Inside an all-plastic outdoor isolator, the incoming and outgoing earth wires must be joined without a switch between them, by a piece that takes copper conductors of 4 to 25 mm², up to 6.5 mm across, one from each end, each under an M6 screw with a 7 mm head. It rests on ribs in a plastic cradle of 28.4 x 11.4 mm, whose edge rises 2 mm above the ribs, and a 3.5 x 25 mm tapping screw with a 6.7 mm head holds it down in the middle, in a hole 11 mm deep from the ribs' top. It should carry a fault current of 0.76 kA for one second and work at −25 to +40 °C; one goes into each of 100,000 boxes a year.

Joining two wires that come from opposite ends needs only one straight hole. The bar is sawn from brass C360 section, then drilled and tapped, which this free-cutting brass suits.

- **Outline.** 28 x 11 mm fits the cradle with 0.2 mm a side, so the cradle's edge, not the middle screw, takes the torque of the clamp screws.
- **Tunnel.** A 7 mm hole runs right through for the 6.5 mm conductors. Its floor is 2.5 mm thick, so the wires pass 0.5 mm above the cradle's edge.
- **Middle hole.** The fixing screw crosses the tunnel through a 3.9 mm hole, and so stops each wire at the right depth.
- **Clamp screws.** They stand 8.5 mm either side of the middle, which leaves 1.7 mm between the heads. Above the tunnel they have 5.5 mm of thread.
- **Height.** At 15 mm, the fixing screw still enters the plastic by 10 mm. The section at its hole is about 94 mm², so a fault gives 760/94 = 8 A/mm².

The model, in FreeCAD:

```python
"""Earth bar. The tunnel runs through, so each conductor goes in as far as the fixing screw."""

import FreeCAD as App
import Part
from FreeCAD import Vector

TUNNEL_D, TUNNEL_DROP = 7, 9  # so far below the top; takes a 25 mm2 conductor
CLAMP_D = 6
EARTH_L = 28
EARTH_W = 11
EARTH_H = 15
EARTH_SCREW_X = 8.5
FIX_HOLE = 3.9

tunnel_z = EARTH_H - TUNNEL_DROP
bar = Part.makeBox(EARTH_L, EARTH_W, EARTH_H, Vector(-EARTH_L / 2, -EARTH_W / 2, 0))
bar = bar.cut(
    Part.makeCylinder(TUNNEL_D / 2, EARTH_L, Vector(-EARTH_L / 2, 0, tunnel_z), Vector(1, 0, 0))
)
for x in (-EARTH_SCREW_X, EARTH_SCREW_X):
    bar = bar.cut(Part.makeCylinder(CLAMP_D / 2, TUNNEL_DROP, Vector(x, 0, tunnel_z)))
bar = bar.cut(Part.makeCylinder(FIX_HOLE / 2, EARTH_H))

result = bar
Part.show(result)
```
